A hinged lid covers a mower's screen and carries its emergency stop. Datum: centre of the ledge it lies on, x forward, z up, mm.

- Opening round it: 200 square, corners radius 35.
- Hinge: 2 mm pins at x -94.5, z 5.8, in two fixed lugs 5.8 wide at y ±62. Opens 96 degrees.
- Stop cap: 57 x 70, corners radius 6, travel 4, down to z 1. Four loose 5.8 mm legs at (±21.5, ±28), kept by washers below z -1. Under it a 22 mm spring and an M12 switch on the axis. The switch's 4 mm lead runs back under the lid at y 0, z 3, toward the hinge.
- Posts below, at (0, ±33.5), z -2, can take a blow on the cap.
- 8 x 3 magnets: catch at (87, 45), z 3.6; sensor at (-10, -48), z -16.
- Check straps: 2.9 mm screws at (-40, ±90), z -2.4.
- Sun, rain; 2,000 a year.

The lid faces the sun all its life, so it is moulded in ASA. It is 196 mm square, which leaves 2 mm all round, with a 2 mm wall and a slight crown that sheds water.

The stop cap sits in a well with 1 mm of gap round it. The well's floor is 2 mm thick and ends 1 mm above the fixed posts, so a blow bends it only that far. The legs have 7 mm holes and cannot bind, and two 3 mm holes drain the well.

Each lug runs between two knuckles, and a rib 1.3 mm thick leads forward from each knuckle to stiffen the thin top. The notches for the lugs have faces that lean 3.5 degrees. There the mould's halves shut on each other, so it needs no slides. Only the pin holes lie across the pull, and these are drilled in line afterwards.

Bosses inside bring magnets and strap screws to their levels.

Two fins under the top are there to grip the switch's lead, but as drawn they don't. They stand 4 mm apart at the root, and their draft opens this to 4.15 mm at the lead, which can drop out. Each fin must move 0.2 mm toward the other, which leaves 3.75 mm there.

The model, in CadQuery:

```python
"""Lid. Its levels are the mower's: the ledge it lies on, in the ring round it, is at z 314."""

import math
import cadquery as cq

DRAFT, RIB_DRAFT, SHUT_OFF = 1.5, 0.6, 3.5  # the last where a mould's halves shut on each other
RIB_ROOT = 0.5
PANEL_HOLE = 12.5
PILOT = {2.2: 1.7, 2.9: 2.3, 3.5: 2.8, 4.2: 3.3}  # holes for thread-forming screws
HOOD_CROWN = 6000
RING_HALF = 120
RING_CORNER = 55
RING_STRAIGHT = RING_HALF - RING_CORNER
LEDGE_Z = 314
PANEL_WALL = 2.4
LID_HALF, LID_TOP = 98, 325.5
HINGE_X = -94.5
HINGE_Z = 319.8
HINGE_Y = 62
LUG_W = 6
KNUCKLE_W = 2.7
LID_NOTCH = 2.9
HINGE_HOLE = 2.05
LID_RIB_W, LID_RIB_END = 1.3, 80
LID_MAGNET, LID_MAGNET_Z, LID_MAGNET_GAP = (87, 45), 316.6, 1  # a pair keeps the lid shut with 6 N
STRAP_LID_X = -40
STRAP_RING_X = -14
STRAP_Y = 90
CAP_X = 57
CAP_Y = 70
CAP_CORNER = 6
CAP_GAP = 1
WELL_Z = 315
WELL_WALL = 2
CAP_LEG_HOLE = 7
CAP_LEGS = [(x, y) for x in (-21.5, 21.5) for y in (-28, 28)]
STOP_CABLE_D, STOP_CLIP_X = 4, -70
SPRING_D = 22
LID_SENSOR = (-10, -48)
LID_POST_Z = 298


def tan(degrees):
    return math.tan(math.radians(degrees))


def panel(w, d, radius):
    return cq.Sketch().rect(w, d).vertices().fillet(radius)


def level(z):
    return cq.Workplane("XY", origin=(0, 0, z))


def prism(sketch, start, end, draft=0):
    """Extrudes the sketch between two levels; with draft it narrows toward the end."""
    return level(start).placeSketch(sketch).extrude(end - start, taper=draft)


def posts(places, d, start, end, draft=0):
    """Round bosses between two levels; with draft they narrow toward the end."""
    height = abs(end - start)
    foot, way = cq.Vector(0, 0, start), cq.Vector(0, 0, 1 if end > start else -1)
    if draft:
        post = cq.Solid.makeCone(d / 2, d / 2 - height * tan(draft), height, foot, way)
    else:
        post = cq.Solid.makeCylinder(d / 2, height, foot, way)
    return cq.Workplane("XY").newObject([post.translate(cq.Vector(x, y, 0)) for x, y in places])


def zone(x, y, z0, z1):
    """Selects what lies wholly within x and y of the axis, between two levels."""
    return cq.selectors.BoxSelector((-x, -y, z0), (x, y, z1), boundingbox=True)


AXIS = [(0, 0)]


def ring_plan(half):
    return panel(2 * half, 2 * half, half - RING_STRAIGHT)


STRAP_Z = LEDGE_Z - PANEL_WALL
# Each strap is screwed to the lid at one end
LID_STRAP_SCREWS = [(STRAP_LID_X, -STRAP_Y), (STRAP_LID_X, STRAP_Y)]


def lid_body(grow=0):
    # The crown's pole lies on its side, clear of the piece
    crown = (
        cq.Workplane("XY")
        .sphere(HOOD_CROWN)
        .rotate((0, 0, 0), (0, 1, 0), 90)
        .translate((0, 0, LID_TOP + grow - HOOD_CROWN))
    )
    return (
        prism(ring_plan(LID_HALF + grow), LEDGE_Z + min(grow, 0), LID_TOP + 1, DRAFT)
        .intersect(crown)
        .faces(">Z")
        .edges()
        .fillet(3 + grow)
    )


def cap_plan(grow=0):
    return panel(CAP_X + 2 * grow, CAP_Y + 2 * grow, CAP_CORNER + grow)


WELL_FOOT = WELL_Z - WELL_WALL


def lid_notches():
    """In the skirt: one for a finger, and one for each lug of the ring. Their backs lean, outside the lid."""
    finger = (
        cq.Workplane("YZ", origin=(LID_HALF - 4, 0, 0))
        .polyline([(-24, LEDGE_Z), (-20, LEDGE_Z + 4), (20, LEDGE_Z + 4), (24, LEDGE_Z)])
        .close()
        .extrude(5)
        .intersect(prism(ring_plan(LID_HALF + 0.9), LEDGE_Z, LID_TOP, 2 * SHUT_OFF))
    )
    half = LUG_W / 2 + 0.3 + (HINGE_Z + LID_NOTCH - LEDGE_Z) * tan(SHUT_OFF)
    x0, x1 = -LID_HALF - 1.5, HINGE_X + 4.5
    lugs = (
        level(LEDGE_Z)
        .pushPoints([((x0 + x1) / 2, y) for y in (-HINGE_Y, HINGE_Y)])
        .rect(x1 - x0, 2 * half)
        .extrude(HINGE_Z + LID_NOTCH - LEDGE_Z, taper=SHUT_OFF)
    )
    return finger.union(lugs)


def lid_moulding():
    wall, fork, catch = 2, LUG_W / 2 + 0.4, LID_MAGNET_Z + LID_MAGNET_GAP
    lid = lid_body().cut(lid_body(-wall))

    # The stop cap's well
    well = (
        prism(cap_plan(CAP_GAP + WELL_WALL), LID_TOP - 1, WELL_FOOT, RIB_DRAFT)
        .faces("<Z")
        .edges()
        .fillet(WELL_WALL + RIB_ROOT)
    )
    lid = lid.union(well).cut(prism(cap_plan(CAP_GAP), LID_TOP + 1, WELL_Z, RIB_DRAFT))
    lid = lid.edges(zone(34, 41, WELL_Z - 0.1, WELL_Z + 0.1)).fillet(RIB_ROOT)  # small, so that the cap's skirt lands clear of it
    lid = lid.edges(zone(34, 41, LID_TOP - wall - 0.6, LID_TOP - wall + 0.1)).fillet(WELL_WALL / 2)

    # A seat for the cap's spring, two fins for the switch's lead, a rib from each knuckle, and bosses for the straps and two magnets
    lid = lid.union(posts(AXIS, SPRING_D + 3.4, WELL_Z, WELL_Z + 2))
    fin = prism(panel(8, LID_RIB_W, 0.5), LID_TOP - 1.5, LEDGE_Z, RIB_DRAFT)
    for y in (-1, 1):
        lid = lid.union(fin.translate((STOP_CLIP_X, y * (STOP_CABLE_D + LID_RIB_W) / 2, 0)))
    rib_start = HINGE_X + 1.5
    ribs = [y + side * (fork + KNUCKLE_W / 2) for y in (-HINGE_Y, HINGE_Y) for side in (-1, 1)]
    lid = lid.union(
        level(HINGE_Z + 3.9)
        .pushPoints([((rib_start + LID_RIB_END) / 2, rib) for rib in ribs])
        .slot2D(LID_RIB_END - rib_start + LID_RIB_W, LID_RIB_W)
        .extrude(-5.9, taper=RIB_DRAFT)
    )
    lid = (
        lid.union(posts([LID_SENSOR], 11.4, LID_TOP - 1.5, LID_POST_Z, RIB_DRAFT))
        .union(posts(LID_STRAP_SCREWS, 7, LID_TOP - wall, STRAP_Z, DRAFT))
        .union(posts([LID_MAGNET], 12, LID_TOP - wall, catch, DRAFT))
    )
    # Their roots: under the lid, between its rim and the well, and round the spring's seat
    under_lid = zone(94.3, 94.3, 322, 323.6) - zone(34, 41, 321, 324)
    seat = zone(13, 13, WELL_Z - 0.1, WELL_Z + 0.1)
    lid = lid.edges(under_lid + seat).fillet(RIB_ROOT)

    # Knuckles each side of the ring's lugs
    x0, x1 = -LID_HALF + 1.4, HINGE_X + 3.2
    lid = lid.union(
        level(HINGE_Z + 3.6)
        .pushPoints([((x0 + x1) / 2, y) for y in (-HINGE_Y, HINGE_Y)])
        .rect(x1 - x0, 2 * (fork + KNUCKLE_W))
        .extrude(-6.6, taper=RIB_DRAFT)
    )
    lid = lid.cut(lid_notches())

    # In the well, holes for the cap's legs and its switch, and drains
    lid = (
        lid.cut(posts(AXIS, SPRING_D + 0.8, WELL_Z, WELL_Z + 2))
        .cut(posts(AXIS, PANEL_HOLE, WELL_FOOT, WELL_Z))
        .cut(posts(CAP_LEGS, CAP_LEG_HOLE, WELL_FOOT, WELL_Z))
        .cut(posts([(-20, 0), (20, 0)], 3, WELL_FOOT, WELL_Z))
    )
    # Seats of the magnets for the lid's sensor and its catch, and the straps' pilot holes
    return (
        lid.cut(posts([LID_SENSOR], 8.1, LID_POST_Z, LID_POST_Z + 3))
        .cut(posts([LID_SENSOR], 7.6, LID_POST_Z + 3, LID_TOP - 2.3, RIB_DRAFT))
        .cut(posts([LID_MAGNET], 8.1, catch, catch + 3))
        .cut(posts([LID_MAGNET], 6.8, catch + 3, catch + 5))
        .cut(posts(LID_STRAP_SCREWS, PILOT[2.9], STRAP_Z, STRAP_Z + 10.5))
    )


hinge_hole = (
    cq.Workplane("XZ")
    .center(HINGE_X, HINGE_Z)
    .circle(HINGE_HOLE / 2)
    .extrude(LID_HALF, both=True)
)

result = lid_moulding().cut(hinge_hole)
```
